- Presses wood onto a sliding table, under an air cylinder.
- Datum: the cylinder rod's axis and the rod's end face. The rod is 20 mm in diameter, with an M10 thread 18 deep.
- A guide rod, with an M10 stud 15 mm long, stands 190 mm behind the axis and stops the shoe from turning.
- A rubber pad, 40 wide and 10 thick, is bonded underneath, from 97 mm behind the axis to 98 in front.
- With the rod drawn in, the shoe lies partly in a channel of the clamp arm, 75 mm wide, whose front wall is 130 mm in front of the axis.
- Force: 1870 N. The work may lie under one end of the pad only.
- Several strokes a minute; dusty. Nothing hard may stand below the pad's bonding face.
- 120 a year.

In the worst case all 1870 N lands 98 mm from the rod, a bending moment of 183 N·m. A plain bar carries that, so I saw the shoe from C45 flat, 40 x 25 mm, and add only its holes.

The weakest section is at the rod, where the screw's hole and counterbore are. What remains there gives about 75 MPa, well inside C45's strength. The bar is as wide as the pad, and 305 mm long: 98 in front of the axis, to the pad's end, and 207 behind, to take in the guide rod.

The M10 screw comes from below, through an 11 mm hole. Its head lies in an 18 mm counterbore, 10.5 deep, so that it stays above the rubber's bonding face. The guide rod gets an M10 thread through the full 25 mm.

CAD program (FreeCAD, mm):

```python
"""Pressure shoe. y points to the front, and the cylinder rod's axis is at y = 92; z = 0 is the pad's bonding face, and the rod's end face is at z = 25."""

import FreeCAD as App
import Part
from FreeCAD import Vector

CLEAR = {4: 4.5, 5: 5.5, 6: 6.6, 8: 9, 10: 11, 12: 13.5, 16: 17.5}  # ISO 273 clearance holes
CLAMP_Y = 92
GUIDE_Y = -98
ROD_TAP = 10
SHOE_Y = (-115, 190)
SHOE_W = 40
SHOE_T = 25
SHOE_SINK = 10.5

# middle of the mouth, finished diameter and depth
SHOE_HOLES = {
    "head of the rod's screw": (Vector(0, CLAMP_Y, 0), 18, SHOE_SINK),
    "rod's screw": (Vector(0, CLAMP_Y, 0), CLEAR[ROD_TAP], SHOE_T),
    "guide rod": (Vector(0, GUIDE_Y, 0), 10, SHOE_T),
}


def make_pressure_shoe():
    shoe = Part.makeBox(SHOE_W, SHOE_Y[1] - SHOE_Y[0], SHOE_T, Vector(-SHOE_W / 2, SHOE_Y[0], 0))
    for place, d, depth in SHOE_HOLES.values():
        shoe = shoe.cut(Part.makeCylinder(d / 2, depth, place))
    return shoe


result = make_pressure_shoe()
Part.show(result)
```
